Three identical layers, riveted face to face onto a winch drum's sheet flange, form the drum's ring gear, 9 mm wide in all. The ring has 42 teeth of module 3 and 20° pressure angle. It meshes at 79.5 mm centres with a 10-tooth pinion of profile shift +0.5, which applies 2.8 kN at the pitch circle. Six 4 mm rivets sit evenly on a 50 mm radius, and the flange's seat is flat from 44 to 53 mm radius. The riveting jig centres each layer by its bore and turns it to a pin on the rivet circle, midway between two rivets. The drum floats 0.15 mm on its axle and runs out slightly, yet the mesh must never bind. It works greased, outdoors, for a few dozen pulls a year; 60,000 layers are needed each year.

Each layer is 3 mm C45, with teeth and holes blanked in one stroke so that they run true to each other, then quenched and tempered. At this thickness the 4.2 mm rivet punches are wider than the sheet is thick, and so are the teeth at their pitch line (4.3 mm).

The bore is 86 mm. It leaves 4.9 mm of metal inside the rivet holes, and there are 7 mm between the holes and the tooth roots, both well over one thickness. The 4.5 mm jig hole at 90° lines up the teeth of all three layers.

The teeth are 0.4 mm thinner than nominal, which takes up the drum's float and run-out. With 2.8 kN on one tooth across the full 9 mm, the root sees roughly 300 MPa, which hardened C45 carries easily. The tooth roots are round, which helps both the die and the tooth.

The part in FreeCAD (millimetres):

```python
"""Gear plate."""

import FreeCAD as App
import Part
from FreeCAD import Vector
from math import acos, cos, degrees, pi, radians, sin, tan


def polar(radius, angle):
    return Vector(radius * cos(radians(angle)), radius * sin(radians(angle)), 0)


MODULE, PRESSURE_ANGLE, RING_TEETH = 3, 20, 42
TOOTH_THINNING, RING_THINNING = 0.12, 0.4  # backlash; the ring's takes up the drum's play and run-out
PLATE_T = 3
RING_BORE = 86
JIG_HOLE = 4.5
JIG_ANGLE = 90
RIVETS = 6
RIVET_CIRCLE = 50
RIVET_HOLE = 4.2


def spline(points):
    curve = Part.BSplineCurve()
    curve.interpolate(points)
    return curve.toShape()


def gear_outline(teeth, shift=0, tip=None, thinning=TOOTH_THINNING):
    """Involute teeth with round roots, one tooth on +x."""
    alpha, pitch_r, step = radians(PRESSURE_ANGLE), MODULE * teeth / 2, 360 / teeth
    base, root, tip = pitch_r * cos(alpha), pitch_r - (1.25 - shift) * MODULE, tip or pitch_r + MODULE
    start = max(base, root + MODULE / 3)
    thickness = MODULE * (pi / 2 + 2 * shift * tan(alpha)) - thinning
    radii = [start + (tip - start) * (k / 5) ** 1.5 for k in range(6)]
    flank = [(r, degrees(thickness / 2 / pitch_r + tan(alpha) - alpha - tan(acos(base / r)) + acos(base / r))) for r in radii]
    edges = []
    for k in range(teeth):
        angle = k * step
        rising = [polar(r, angle - half) for r, half in flank]
        falling = [polar(r, angle + half) for r, half in reversed(flank)]
        next_start = polar(start, angle + step - flank[0][1])
        edges += [
            spline(rising),
            Part.Arc(rising[-1], polar(tip, angle), falling[0]).toShape(),
            spline(falling),
            Part.Arc(falling[-1], polar(root, angle + step / 2), next_start).toShape(),
        ]
    return Part.Wire(edges)


def hole(diameter, position=Vector(0, 0, 0)):
    return Part.makeCylinder(diameter / 2, PLATE_T, position)


plate = Part.Face(gear_outline(RING_TEETH, thinning=RING_THINNING)).extrude(Vector(0, 0, PLATE_T))
holes = [hole(RING_BORE)]
holes += [hole(RIVET_HOLE, polar(RIVET_CIRCLE, k * 360 / RIVETS)) for k in range(RIVETS)]
holes.append(hole(JIG_HOLE, polar(RIVET_CIRCLE, JIG_ANGLE)))  # the riveting jig pins this hole, and centres the ring's bore on the hub's

result = plate.cut(holes)
Part.show(result)
```
